At the tail of a building-kit vehicle a cross beam ties both sides together. Its top is bare, and the gap behind it should be closed.

- Datum: the beam's top face, at its middle.
- Two cross pins (4.8 mm over the tips, arms 1.8 mm) stand up by 6.4 mm, 20 mm either side of the middle.
- A sloping spine passes over the beam, 31.8 mm wide. Its underside is 8.6 mm up at the pins' line and rises by 0.29 mm for each mm rearward.
- Panels beside the spine, out to 26 mm from the middle, have their undersides 9.3 mm up at that line and rise alike.
- Deck panels begin 28.6 mm either side of the middle.
- A finger may press with 3 N on the rear edge.
- Pushed on by hand, without tools, while the beam is still off the vehicle. Beam and cover then go in together from behind, under the spine, and rise the last 8 mm into place. 20,000 a year.

Height is short at the front and grows toward the rear, so the cover is an arch, 1.5 mm thick, with its crest 9.6 mm up and 6 mm behind the pins. At the pins' line it is 8.8 mm high, 0.5 mm under the side panels.

The spine is lower still, so the front of the arch is notched over its full width. The notch's edges stand up to 0.2 mm above the spine's underside, and in a notch of the spine's own 31.8 mm they could catch on it. So the notch is 32.4 mm wide, which leaves 0.3 mm on each side. Behind the notch, from 10 mm back, the skin passes under the spine in one piece and joins the two sides. Overall it is 55.2 mm wide, inside the deck panels.

Two posts under the skin grip the cross pins. The cross shape alone would stop each from turning, and two of them 40 mm apart make it firm. A corner of the rear edge stands 17 mm behind its post: 3 N gives 51 N mm and 12 MPa in one arm.

ABS is enough for that. Both post holes follow the pull, so a plain two-plate mould does.

The part in OpenSCAD (millimetres):

```openscad
// Rear cover.

$fn = 96;

M = 8;
WIDE = 7.4;  // a beam across its holes
END = WIDE / 2;
PIN_AXLE = 6.3;
AXLE = 4.8;  // over the tips
ARM = 1.8;
GRIP = 0.1;  // how tight a cross hole is
WALL = 1.5;  // skin of the panels
DRAFT = 0.7;
SLOPE = tan(DRAFT);
RADIUS = 22;
CREST = 6;
TOP = 9.6;
REAR_COVER_PINS = 2.5 * M;

half = [[10, 16.2], [-5, 16.2], [-5, 27.6], [17, 27.6], [21, 24]];  // the notch clears the spine by 0.3 on each side
outline = concat(half, [for (i = [len(half) - 1 : -1 : 0]) [half[i][0], -half[i][1]]]);

// A rectangle raised from z = 0; its sides lean out by the draft.
module flared(long, wide, high) {
    grow = 2 * high * SLOPE;
    linear_extrude(high, scale = [(long + grow) / long, (wide + grow) / wide])
        square([long, wide], center = true);
}

// A cross hole from z = 0 upward that one core forms; it grips at the depth deep.
module cross_socket(deep, reach = 0.2) {
    ease = -GRIP - 0.02;
    translate([0, 0, deep])
        mirror([0, 0, 1]) {
            flared(AXLE + ease, ARM + ease, deep + reach);
            flared(ARM + ease, AXLE + ease, deep + reach);
        }
}

// The curve of the panel's outer face, or of a face so far below it.
module crown(depth = 0, wide = 60) {
    translate([CREST, 0, TOP - RADIUS])
        rotate([90, 0, 0])
            cylinder(h = wide, r = RADIUS - depth, center = true, $fn = 384);
}

// A post under a panel, from z = 0 upward, whose cross hole takes an axle pin.
module axle_post() {
    high = 2 * M - 0.1;
    translate([0, 0, 0.1])
        difference() {
            cylinder(h = high, r1 = END + 0.2 - high * SLOPE, r2 = END + 0.2);
            cross_socket(PIN_AXLE);
        }
}

// A curved skin.
module panel() {
    difference() {
        intersection() {
            linear_extrude(TOP + 1) polygon(outline);
            crown();
        }
        crown(WALL, 62);
    }
}

// An arch across the tail, notched for the spine.
module rear_cover() {
    panel();
    // Posts, ended inside the panel's skin.
    intersection() {
        for (s = [-1, 1])
            translate([0, s * REAR_COVER_PINS, 0.1]) axle_post();
        crown(0.5);
    }
}

rear_cover();
```
